Please design the rear support for a drone's 60 g battery pack. It stands on a circuit board and also carries a separate front bar.

Datum: the board's top face at its centre, y to the rear. M2 screws go down through the board at (±18.03, 0) and (0, 18.03). The two side ones come through the bar, the rear one is 6 mm long and needs 2 mm of thread below the 1.6 mm board. The bar is 5.6 mm deep, centred on y 0, with its underside at z 3 and locating holes of 2.4 mm, 1.8 mm deep, at x ±11.

The pack lies at z 7.8, on a 1 mm rubber pad stuck to your part, and needs support back to about y 20. A strap, 12 × 1.2, leaves the bar at z 3.8 to 5.6, runs rearward and turns up behind your part. A battery lead, 2.4 mm thick, lies on the board near (5, 17).

Loads reach 5 g. Fifty a year.

Three screws already stand in the right places, so the saddle gets three feet and no fixings of its own. The feet are 3 mm high, which lets the 2.4 mm lead pass underneath. They widen from 5.5 to 7 mm toward the top.

The body is 18 mm wide and ends at y 20, with its top at z 6.8 for the pad. A tunnel 12.8 mm wide takes the strap. Its roof is 1.2 mm thick; 3 N from the pack at 5 g stresses it by only a few MPa. The roof's rear edge is rounded by 0.8 mm, where the strap turns up.

The rear screw's head sits at z 2, below the strap, and a notch 4 mm wide lets the driver in. Of its 6 mm, 2.4 mm reach the thread.

Arms 1.2 mm thick carry the bar, with two 2 mm pegs to place it. PA12 powder printing makes the tunnel in one piece, and the powder runs out of its open ends.

The model, in CadQuery:

```python
"""Battery saddle. It stands on three of the circuit board's screws and carries the bar. Origin: the middle of the board's top face"""

import math
import cadquery as cq

PLATE_T, PLATE_TOP = 2.5, 25
PLATE_UNDER = PLATE_TOP - PLATE_T
M2_CLEAR = 2.2
LEAD_IN = 0.3  # at the pegs
HEAD_ROOM = 4  # width of the notch for the rear screw's button head and its driver
STACK_PITCH = 25.5
BOARD_T = 1.6
STACK_R = STACK_PITCH / math.sqrt(2)
STANDOFF_L = 6
STANDOFF_FLANGE_T = 0.5
STANDOFF_Z = PLATE_UNDER - STANDOFF_FLANGE_T
ESC_Z = STANDOFF_Z + STANDOFF_L
BAR_W = 5.6
BAR_T = 2.7
BAR_RISE = 2.1
SADDLE_W, SADDLE_END, SADDLE_ARM_T, SADDLE_GUSSET, SADDLE_FLOOR_L = 18, 20, 1.2, 5, 6
SADDLE_FOOT_H, SADDLE_FOOT_D, SADDLE_FOOT_TOP_D, SADDLE_SCREW_SEAT = 3, 5.5, 7, 2
PEG_X, PEG_D, PEG_H, PEG_PLAY = 11, 2, 1.4, 0.4  # two pegs set the bar on the saddle
PAD_T = 1
SADDLE_Z = ESC_Z + BOARD_T
BAR_Z = SADDLE_Z + SADDLE_FOOT_H
PACK_Z = BAR_Z + BAR_T + BAR_RISE
STRAP_T = 1.2
STRAP_SLOT, SLOT_FLOOR = (12.8, 1.8), 0.8  # the floor keeps the strap off the circuit board


def on_cross(radius):
    return [(radius, 0), (-radius, 0), (0, radius), (0, -radius)]


def driver_notch():
    """The driver's way to the saddle's rear screw."""
    return cq.Sketch().push([(0, STACK_R + HEAD_ROOM / 2)]).slot(HEAD_ROOM, HEAD_ROOM, angle=90)


STACK_SCREWS = on_cross(STACK_R)  # left, right, rear, front

front, side, way = BAR_W / 2, SADDLE_W / 2, STRAP_SLOT[0] / 2
floor, top = SADDLE_FOOT_H + SLOT_FLOOR, PACK_Z - PAD_T - SADDLE_Z

# arm under the bar
arm = (
    cq.Workplane("XY", origin=(0, 0, SADDLE_FOOT_H))
    .polyline([(way, -front), (STACK_R, -front), (STACK_R, front), (side + SADDLE_GUSSET, front), (side, front + SADDLE_GUSSET), (way, front + SADDLE_GUSSET)])
    .close()
    .extrude(-SADDLE_ARM_T)
    .moveTo(PEG_X, 0)
    .circle(PEG_D / 2)
    .extrude(PEG_H)
    .faces(">Z")
    .edges()
    .chamfer(LEAD_IN)
)
block = cq.Workplane("XY", origin=(0, front + PEG_PLAY, SADDLE_FOOT_H)).box(
    SADDLE_W, SADDLE_END - front - PEG_PLAY, top - SADDLE_FOOT_H, centered=(True, False, False)
)

# the strap's way, with a floor over the rear foot and a round edge to turn on
step, roof = SADDLE_END - SADDLE_FLOOR_L, floor + STRAP_SLOT[1]
tunnel = (
    cq.Workplane("YZ")
    .moveTo(0, SADDLE_FOOT_H)
    .lineTo(step, SADDLE_FOOT_H)
    .lineTo(step, floor)
    .lineTo(SADDLE_END + STRAP_T, floor)
    .lineTo(SADDLE_END + STRAP_T, top)
    .lineTo(SADDLE_END, top)
    .lineTo(SADDLE_END, roof + SLOT_FLOOR)
    .tangentArcPoint((SADDLE_END - SLOT_FLOOR, roof), relative=False)
    .lineTo(0, roof)
    .close()
    .extrude(way, both=True)
)

feet = cq.Workplane("XY").pushPoints(STACK_SCREWS[:3]).eachpoint(
    cq.Solid.makeCone(SADDLE_FOOT_D / 2, SADDLE_FOOT_TOP_D / 2, SADDLE_FOOT_H)
)
holes = cq.Workplane("XY").pushPoints(STACK_SCREWS[:3]).circle(M2_CLEAR / 2).extrude(top)

# the rear screw's head lies under the strap
notch = cq.Workplane("XY", origin=(0, 0, SADDLE_SCREW_SEAT)).placeSketch(driver_notch()).extrude(top)

saddle = (
    block.union(arm)
    .union(arm.mirror("YZ"))
    .cut(tunnel)
    .union(feet)
    .cut(holes)
    .cut(notch)
)

result = saddle
```
